Children must not get at the button cells in this toy without a tool, and the screw must stay with the door. 200,000 a year.

Datum: paper z = 0, robot's centre x = 0, y to the rear. The underside is at z 2.5. A recess in it, 1.2 deep, is 15.7 wide and runs from y −9.75 to 18. A lobe of it, 6.5 wide, goes on forward round the screw at y −12.9.

At the screw the recess deepens to z 4.7. Above lie a 4.3 mm pocket for a nylon retaining washer, 4 × 0.4, and an M2 nut from z 5.2 to 8.2. The screw is a pan head M2 × 5, head 4 × 1.6.

In the rear wall, two windows at x ±4.1 are 3 wide and open from z 3.7 to 5.8. The cells, 8 g in all, end at z 3.9 and strike the door when the toy falls 0.8 m. Nothing may hang lower than 1 mm above the paper.

One screw is quick for a parent, so the other end hooks in. The door is black ABS, 1.2 mm thick, flush with the underside and 0.15 mm clear all round.

Two hooks, 2.6 mm wide, reach 1.3 mm past the rear edge and lie 0.05 mm above the floor behind it. The door tilts in, and the hooks then hold that end against the falling cells.

At the screw a 6.2 mm boss rises to z 4.7. The head sits in a counterbore at z 3.3, which leaves 1.4 mm of plastic under it. The screw then reaches z 8.3, through the full height of the nut. Its head ends 1.7 mm above the paper.

The 2.2 mm hole passes the screw but not the 4 mm washer, so the screw can't fall out. The hooks' undersides lie just above the plate, open from below, so the mould's lower half steps up under them and no slide is needed.

The model, in CadQuery:

```python
"""Battery door."""

import cadquery as cq

SIDES = (1, -1)  # left, right
RIB = 1.2  # inner walls
FIT = 0.1  # between pieces that locate each other
LEAD = 0.3  # lead-in chamfers
FLOOR_Z = 2.5
FLOOR_TOP = FLOOR_Z + RIB
DOOR_X = 7.7
DOOR_Y = (-9.6, 17.85)
DOOR_SCREW_Y, DOOR_BOSS_D, DOOR_BOSS_Z = -12.9, 6.2, 4.7
HOOK_X = 4.1
HOOK_W = 2.6
HOOK_L = 1.3
M2 = 2
M2_HEAD_D = 4
DOOR_SEAT_Z = 3.3  # under the screw's head


def post(at, d, z):
    return cq.Workplane("XY", origin=(*at, z[0])).circle(d / 2).extrude(z[1] - z[0])


def door_plate():
    plate = (
        cq.Workplane("XY", origin=(0, sum(DOOR_Y) / 2, FLOOR_Z))
        .box(2 * DOOR_X, DOOR_Y[1] - DOOR_Y[0], RIB, centered=(True, True, False))
        .edges("|Z")
        .fillet(1)
    )
    tongue = (
        cq.Workplane("XY", origin=(0, DOOR_SCREW_Y + 2, FLOOR_Z))
        .slot2D(4 + DOOR_BOSS_D, DOOR_BOSS_D, 90)
        .extrude(RIB)
    )
    return plate.union(tongue)


screw = (0, DOOR_SCREW_Y)
door = (
    door_plate()
    .union(post(screw, DOOR_BOSS_D, (FLOOR_TOP, DOOR_BOSS_Z)))
    .cut(post(screw, M2_HEAD_D + 3 * FIT, (FLOOR_Z, DOOR_SEAT_Z)))
    .cut(post(screw, M2 + 2 * FIT, (FLOOR_Z, DOOR_BOSS_Z)))
)

end, low, high = DOOR_Y[1], FLOOR_TOP + FIT / 2, FLOOR_TOP + 1.1
for s in SIDES:
    hook = (
        cq.Workplane("YZ", origin=(s * HOOK_X, 0, 0))
        .polyline([
            (end - RIB, FLOOR_TOP),
            (end, FLOOR_TOP),
            (end, low),
            (end + HOOK_L - LEAD, low),
            (end + HOOK_L, low + LEAD),
            (end + HOOK_L, high),
            (end - RIB, high),
        ])
        .close()
        .extrude(HOOK_W / 2, both=True)
    )
    door = door.union(hook)

result = door
```
